Two wires leave a splash-proof plastic box (IP44) for a damp tube below it. Design the seal where they pass.

Take the top of the wall as zero. The wall is 2 mm thick, with a 10 mm hole. Above it is a flat round land, 16.8 mm across. Below it is a pocket 12.3 mm wide and 7 mm deep; leave at least 3 mm of that depth free, since the wires bend there.

Each wire is 1.5 mm over its insulation, and they run 3.2 mm apart. The plugs are crimped on afterwards, so the wires can be threaded through first. The seal is pushed in from above by hand, and must stay when someone tugs the wires. There is no other load. Yearly need: 4,000.

Pushing in by hand and sealing round two wires both call for soft rubber. EPDM stands damp and age, and moulds in one piece whose bead strips out of the tool.

The neck is 11.2 mm in the 10 mm hole, so it is squeezed all round. A flange 13 mm wide and 1.5 mm thick rests on the land above. Below the wall a 12 mm bead snaps out and resists a tug; it still fits the 12.3 mm pocket.

Under the bead the nose tapers to 9.2 mm, smaller than the hole, so it starts easily. The nose ends 3.5 mm below the wall's top, which leaves 5.5 mm of the pocket free for the bend.

The two holes are 1.3 mm for 1.5 mm wires, and so grip them. They need no slit, because the plugs come later.

The model, in CadQuery:

```python
"""Wire grommet."""

import cadquery as cq

WIRE_HOLE_D = 10
TURRET_ROOF = 2
GROMMET_D, GROMMET_FLANGE, GROMMET_NECK, GROMMET_BEAD, GROMMET_PITCH, GROMMET_HOLE = 13, 1.5, 11.2, 12, 3.2, 1.3


def half_section(points):
    """What lies between an outline of (radius, z) and the axis."""
    return cq.Workplane("XZ").polyline([(0, points[0][1]), *points, (0, points[-1][1])]).close()


flange, neck, bead, nose = GROMMET_D / 2, GROMMET_NECK / 2, GROMMET_BEAD / 2, WIRE_HOLE_D / 2 - 0.4
under = -TURRET_ROOF
grommet = (
    half_section([(nose, under - 1.5), (bead, under - 0.4), (bead, under), (neck, under), (neck, 0), (flange, 0), (flange, GROMMET_FLANGE)])
    .revolve(360, (0, 0, 0), (0, 1, 0))
    .faces(">Z")
    .workplane(origin=(0, 0, 0))
    .pushPoints([(-GROMMET_PITCH / 2, 0), (GROMMET_PITCH / 2, 0)])
    .hole(GROMMET_HOLE)
)

result = grommet
```
